Cover the top of a generator's frame between its two end plates, which stand 1215 apart. Heights and widths are from the shaft's axis. The frame's 5 mm side walls have their outer faces 465 to each side and end 147 above. The end plates' top edge is at 458. Each has two 54 lifting holes, one at 378 to each side and 370 above, and a shackle must get through from the inside, so those holes have to stay in the open.

The stator, 371 in radius, needs at least 70 of air over it. Inner plates, cut to suit, support the cover; the widest bay between them is 510. Water may drip on it, and someone will stand on it, say 1 kN. It is welded in for good, 40 times a year.

A flat lid at full width would shut in the lifting holes, so the roof is hipped: a flat top 480 wide at 458, and two slopes down to the side walls. The slope passes 32 below the edge of each lifting hole. It leaves 88 over the stator, and the flat top leaves 82. Water runs off both sides.

It is one S235 sheet, 5 thick, laser-cut and bent twice by 54° with an inside radius of 8. Two bends replace two long welds on top, where they would have to be watertight.

In the widest bay 1 kN in the middle of the flat sinks it by about 0.0116 × 1000 × 480² / 2.4×10⁶ = 1.1 mm.

The sheet's lower edges stay square as cut. Resting on the side walls, they leave a groove 3 high that opens outward, ready for the weld. The roof weighs about 59 kg, so it needs a hoist.

The part in OpenSCAD (millimetres):

```openscad
// Frame roof.

$fn = 96;

GEN_L = 1275;
GEN_HALF_W = 465;
GEN_TOP = 458;
GEN_ROOF_HALF = 240;
GEN_EAVES = 150;
END_PLATE_T = 30;
SKIN_T = 5;
SKIN_L = GEN_L - 2 * END_PLATE_T;
ROOF_BEND_R = 8;

BEND_OUTER_R = ROOF_BEND_R + SKIN_T;
BEND_STEPS = 24;

// direction square to the sloping side, and the centre of its bend
slope_normal = atan2(GEN_HALF_W - GEN_ROOF_HALF, GEN_TOP - GEN_EAVES);
bend_centre = [
    GEN_ROOF_HALF - BEND_OUTER_R * tan((90 - slope_normal) / 2),
    GEN_TOP - BEND_OUTER_R
];

function polar(r, a) = r * [cos(a), sin(a)];
function reversed(points) = [for (i = [len(points) - 1 : -1 : 0]) points[i]];
function mirrored(points) = [for (p = points) [-p[0], p[1]]];

// right-hand side of the skin from eaves to top, with bend radius r
function skin_side(r) = concat(
    [[GEN_HALF_W, GEN_EAVES] + polar(r - BEND_OUTER_R, slope_normal)],
    [for (i = [0 : BEND_STEPS])
        bend_centre + polar(r, slope_normal + (90 - slope_normal) * i / BEND_STEPS)]
);

module roof_section() {
    outer = skin_side(BEND_OUTER_R);
    inner = skin_side(ROOF_BEND_R);
    polygon(concat(
        outer,
        reversed(mirrored(outer)),
        mirrored(inner),
        reversed(inner)
    ));
}

module roof() {
    linear_extrude(height = SKIN_L)
        roof_section();
}

roof();
```
